Two parallel rails form the frame of a bag gripper, and its forks and their cylinders hang on them. Positions are along the rail from its middle.

- On top: two spacers up to the robot's flange, with M8 screws at ±30 and ±96 mm, and on one rail an air regulator with screws at −142 and −218.
- Below: two bearing blocks, with screws at ±144 and ±284.
- On the inner side, 15 mm below the top: two cylinder mounts reaching from ±315 to ±385, with screws at ±328 and ±372.
- On one rail's outer side: two hose clips at +30 and −35.

The mounts are 30 mm wide where they meet the rail. Each bearing block pulls down with 540 N, and each cylinder mount pushes along the rail with 935 N, 86 mm above the bearing's axis and 46 mm inward of the bearing. Fitters need to shift the blocks a little when they line up the shafts. 800 rails a year.

Parts sit on all four sides, and some must be shifted at assembly. A slotted 30 × 60 profile answers both. It has six slots for 8 mm nuts: one on top, one below and two on each side. No holes are drilled, so both rails are the same piece, sawn to length.

The upper side slot lies 15 mm below the top, where the cylinder mounts need it. The length is 780 mm, which leaves 5 mm beyond the outermost mount.

The profile stands on edge. A block's 540 N acts 118 mm beyond the last spacer screw and gives 64 N m, and the cylinder adds 935 × 0.086 = 80. With the slots taken out, the section modulus is about half that of a solid bar, some 9,000 mm³. That gives 16 MPa. The cylinder also bends the rail sideways, with 935 × 0.046 = 43 N m. That way the section modulus is some 4,500 mm³, which adds 10 MPa. Together they make 26 MPa at the corners, little for 6063-T6.

The model, in build123d:

```python
"""Gripper rail, along z from its middle, with its top toward +y."""

import math
from build123d import *

SIDES = (-1, 1)  # below and above the middle


def polar(r, angle, *z):
    return (r * math.cos(math.radians(angle)), r * math.sin(math.radians(angle)), *z)


def ring(r, count, *z, start=None):
    """Points evenly round a circle; they straddle the x axis unless start is given."""
    return [polar(r, (180 / count if start is None else start) + 360 * k / count, *z) for k in range(count)]


RAIL_W = 30
RAIL_H = 60
RAIL_L = 780
SLOT = [(4.1, 0), (4.1, 2.2), (8.2, 2.2), (8.2, 4.6), (3.8, 9)]  # half of a slot 8: half width, depth


def shifted(points, by):
    return [(x + by[0], y + by[1]) for x, y in points]


def rail_section():
    """Outline and voids of the 30 x 60 profile with six slots."""
    w, h, points = RAIL_W / 2, RAIL_H / 2, []
    for corner, out, middles in (((-w, -h), (0, -1), [(0, -h)]), ((w, -h), (1, 0), [(w, -w), (w, w)]), ((w, h), (0, 1), [(0, h)]), ((-w, h), (-1, 0), [(-w, w), (-w, -w)])):
        points.append(corner)
        for x, y in middles:
            points += [(x - out[1] * a - out[0] * b, y + out[0] * a - out[1] * b) for a, b in [(-a, b) for a, b in SLOT] + SLOT[::-1]]
    voids = [shifted(ring(3.4, 16), (0, s * w)) for s in SIDES] + [[(12, -4), (12, 4), (5, 8), (-5, 8), (-12, 4), (-12, -4), (-5, -8), (5, -8)]]
    return points, voids


points, voids = rail_section()
with BuildPart() as part:
    with BuildSketch(Plane.XY.offset(-RAIL_L / 2)):
        Polygon(*points, align=None)
        for void in voids:
            Polygon(*void, align=None, mode=Mode.SUBTRACT)
    extrude(amount=RAIL_L)

result = part.part
```
